Eight of these go into every cooling loop, 8,000 a year, so cost counts. Each pulls a sprung stud up through a frame and presses the frame down with 300 N.

Heights are from the frame's top, on the stud's axis. The hole in the frame is 6.4 mm. The stud has a 6 mm collar up to 5 mm and M4 thread from there to 10 mm. Tightening draws it up 2 mm, and there the nut must stop it. The driver is a T30, at 0.9 N m.

A retainer keeps the nut on the frame: its room is 10.9 mm wide, and at 5.5 mm lips close in to 9.1 mm. While the frame is being lowered, the nut must be able to lift until its thread is clear of the stud. Lifted by 3 mm, it must also stay under a wire bar that sweeps over it at 23.4 mm radius, about a point 8.5 mm beside the axis and 0.8 mm up.

Moulding forms flange, bore and drive in one shot, which suits the quantity; only the M4 hole is drilled and tapped afterwards. PPS-GF40 is stiff enough: the flange, 10.5 mm across, bears with 300 N / 54 mm² = 5.5 MPa.

From below, a 7 mm deep bore takes the collar. Its end is the stop, 2 mm above the collar's top before tightening. The thread begins at 7.3 mm, so a lift of 2.7 mm clears the stud, and a 2.5 mm flange leaves 3 mm under the lips. Drawn up, the stud engages 4.7 mm of thread. Above the thread lies the T30 socket, 3 mm deep, which makes the nut 16.5 mm high. Lifted, its top edge reaches 22.6 mm from the bar's pivot and passes 0.8 mm under the bar.

The body is 8.7 mm across with 0.6° of draft. At 0.9 N m the stud may pull 0.9 / (0.2 × 0.004) = 1,125 N, or 97 MPa on the stop's narrow ring, so that is what gets tested first.

The model, in CadQuery:

```python
"""Nut."""

from math import cos, radians, sin, tan
import cadquery as cq

STUD_HOLE = 6.4
NUT_D, NUT_H, NUT_FLANGE_D, NUT_FLANGE_T, LOBES_D, FLANK_D, CORE_D = 8.7, 16.5, 10.5, 2.5, 5.7, 5.1, 4.1
DRIVE_H = 3
STUD_D = 4
COLLAR_ROOM, ENTRY_D = 7, 4.6  # the stud's collar is drawn up into the nut, and stops it there
DRAFT = 0.6


def polar(radius, angle):
    """The point at a radius and an angle in degrees."""
    return radius * cos(radians(angle)), radius * sin(radians(angle))


hole = STUD_D

slope = tan(radians(DRAFT))
nut = (
    cq.Workplane("XZ")
    .polyline([(hole / 2, COLLAR_ROOM + (ENTRY_D - hole) / 2), (ENTRY_D / 2, COLLAR_ROOM), (STUD_HOLE / 2 - COLLAR_ROOM * slope, COLLAR_ROOM), (STUD_HOLE / 2, 0),
               (NUT_FLANGE_D / 2, 0), (NUT_FLANGE_D / 2, NUT_FLANGE_T), (NUT_D / 2, NUT_FLANGE_T), (NUT_D / 2 - (NUT_H - NUT_FLANGE_T) * slope, NUT_H), (hole / 2, NUT_H)])
    .close()
    .revolve(360, (0, 0), (0, 1))
)

drive = cq.Workplane("XY").workplane(offset=NUT_H - DRIVE_H).moveTo(*polar(FLANK_D / 2, -12))
for k in range(0, 360, 60):
    for middle, half, radius in ((k, 12, LOBES_D / 2), (k + 30, 18, CORE_D / 2)):
        drive = drive.threePointArc(polar(radius, middle), polar(FLANK_D / 2, middle + half))
drive = drive.close().extrude(DRIVE_H)

result = nut.cut(drive)
```
